We need 3,000 shafts a year to carry a truck's 90-degree drive into a sealed circuit-breaker pole. Measure inward from the flange's outer face.

- Outside: the end stands 41 mm out, with spline ISO 4156, 44 teeth, module 0.5, 30 degrees, 25 mm engaged. We have no hob for it.
- At 5.5 and 12.5 mm: two rings of 3 mm cord in 28.8 mm grooves, in a 24 mm bore. They stand still and seal on the shaft. The splined end is pushed out through them.
- At 19 to 31 and 41 to 53 mm: ball bearings, 25 mm bore.
- At 65.8 to 77.8 mm: a crank with a hexagon hole, 19 mm across flats. It already hangs inside when the shaft goes in, and must then stay on.

Torque reaches 80 N·m. In a jam the crank's link also pulls sideways with 5,800 N at 82 mm. Inside is SF6 at 2.8 bar; outside, indoor air with condensation. Life is 2,000 operations.

The shaft must pass torque without leaking, and go together blind. It is turned from 42CrMo4, hardened to 38 HRC, then ground where seals and bearings run.

In their grooves the rings leave 28.8 − 6 = 22.8 mm, so the 22.5 mm spline passes without cutting them. A cone then opens them onto the 23.8 mm land, squeezing the cord by 17%.

With no hob, the teeth are cut by a gear shaper's cutter. It runs out into a 20.5 mm neck, below the 21.25 mm tooth root. A circlip groove 14.5 mm out leaves 25 mm of full spline behind the 1.5 mm lead.

A 30 mm collar spaces the bearings. The hexagon has 0.05 mm of play and a coned end that finds the crank's hole; a clip behind keeps the crank on.

The hexagon's root is worst loaded: 5,800 N × 16.2 mm = 94 N·m of bending plus the torque, about 160 MPa combined. The hardened steel holds several times that.

CAD program (build123d, mm):

```python
"""Shaft."""

from math import pi, radians, tan
from build123d import *

CASE_BACK = 75
FLANGE_T = 7
FLANGE_X = CASE_BACK + FLANGE_T
SPLINE_MODULE, SPLINE_TEETH, SPLINE_ANGLE, SPLINE_PLAY = 0.5, 44, 30, 0.04  # ISO 4156, flat root; flanks drawn straight
SPLINE_D, SPLINE_ROOT = SPLINE_MODULE * (SPLINE_TEETH + 1), SPLINE_MODULE * (SPLINE_TEETH - 1.5)
SPLINE_FROM, SPLINE_TO, SPLINE_LEAD, NECK_D = -41, -7, 1.5, 20.5
SHAFT_CLIP, SHAFT_CLIP_Z = (21, 26, 1.2), -14.5
LAND_D = 23.8
LAND_LEAD = (-3, 1)
BEARING_W = 12
BEARINGS = (19, 41)
SEAT_D, COLLAR_D, SHAFT_END_D, SHAFT_END = 25.01, 30, 15, 4
CRANK_T = 12
CRANK_AF = 19
LINK_T = 8
SIDE_PLAY = 0.2
PIN_PLAY = 0.05
CRANK_TO = FLANGE_X - LINK_T / 2 - SIDE_PLAY
CRANK_FROM = CRANK_TO - CRANK_T
CIRCLIP_PLAY = 0.1
E_CLIP = (12, 23, 1.3)
CLIP_PLAY = 0.05
ON_BASE = (Align.CENTER, Align.CENTER, Align.MIN)


def half_section(corners):
    """A sketch of corners (radius, height), or (radius, height, blend)."""
    with BuildSketch(Plane.XZ, mode=Mode.PRIVATE) as section:
        with BuildLine():
            Polyline(*[corner[:2] for corner in corners], close=True)
        make_face()
        for r, z, *blend in corners:
            if blend:
                fillet(section.vertices().sort_by_distance((r, z, 0))[0], *blend)
    return section.sketch


def ring(bore, outside, height, z=0):
    with BuildPart(mode=Mode.PRIVATE) as part:
        with BuildSketch(Plane.XY.offset(z)):
            Circle(outside / 2)
            Circle(bore / 2, mode=Mode.SUBTRACT)
        extrude(amount=height)
    return part.part


def groove(inner_d, outer_d, width, z):
    add(ring(inner_d, outer_d, width, z), mode=Mode.SUBTRACT)


def hexagon(across_flats, height, z=0):
    with BuildPart(mode=Mode.PRIVATE) as part:
        with BuildSketch(Plane.XY.offset(z)):
            RegularPolygon(across_flats / 2, 6, major_radius=False)
        extrude(amount=height)
    return part.part


def spline_gaps():
    with BuildSketch(mode=Mode.PRIVATE) as gaps:
        flank, mouth_r = SPLINE_ANGLE + 90 / SPLINE_TEETH, (SPLINE_D + SPLINE_MODULE) / 2
        mouth = SPLINE_MODULE * (pi / 2 + 2 * tan(radians(flank))) + SPLINE_PLAY
        with PolarLocations(mouth_r, SPLINE_TEETH, 180 / SPLINE_TEETH):
            Trapezoid(mouth, mouth_r - SPLINE_ROOT / 2, 90 - flank, rotation=90, align=(Align.CENTER, Align.MIN))
    return gaps.sketch


def crank_end():
    """The stub and the cone that leads the hexagon into the crank."""
    flat, end = CRANK_AF / 2, CRANK_TO + SHAFT_END
    return [(SHAFT_END_D / 2, end), (SHAFT_END_D / 2, CRANK_TO), (flat - 1, CRANK_TO), (flat + 2, CRANK_TO - 2), (flat + 2, CRANK_FROM)]


with BuildPart() as shaft:
    revolve(half_section([(0, CRANK_TO + SHAFT_END), *crank_end(), (0, CRANK_FROM)]), Axis.Z)
    add(hexagon(CRANK_AF - PIN_PLAY, CRANK_T + SHAFT_END, CRANK_FROM), mode=Mode.INTERSECT)
    for d, start, end in ((SPLINE_D, SPLINE_FROM, SPLINE_TO), (NECK_D, SPLINE_TO, LAND_LEAD[1]), (LAND_D, LAND_LEAD[1], BEARINGS[0]),
                          (SEAT_D, BEARINGS[0], CRANK_FROM), (COLLAR_D, BEARINGS[0] + BEARING_W, BEARINGS[1])):
        with Locations((0, 0, start)):
            Cylinder(d / 2, end - start, align=ON_BASE)
    with Locations((0, 0, LAND_LEAD[0])):
        Cone(NECK_D / 2, LAND_D / 2, LAND_LEAD[1] - LAND_LEAD[0], align=ON_BASE)
    chamfer(shaft.edges().sort_by(Axis.Z)[0], SPLINE_LEAD)
    extrude(Pos(0, 0, SPLINE_FROM) * spline_gaps(), SPLINE_TO - SPLINE_FROM, mode=Mode.SUBTRACT)
    groove(*SHAFT_CLIP[:2], SHAFT_CLIP[2] + CIRCLIP_PLAY, SHAFT_CLIP_Z)
    groove(*E_CLIP[:2], E_CLIP[2] + CLIP_PLAY, CRANK_TO)

result = shaft.part
```
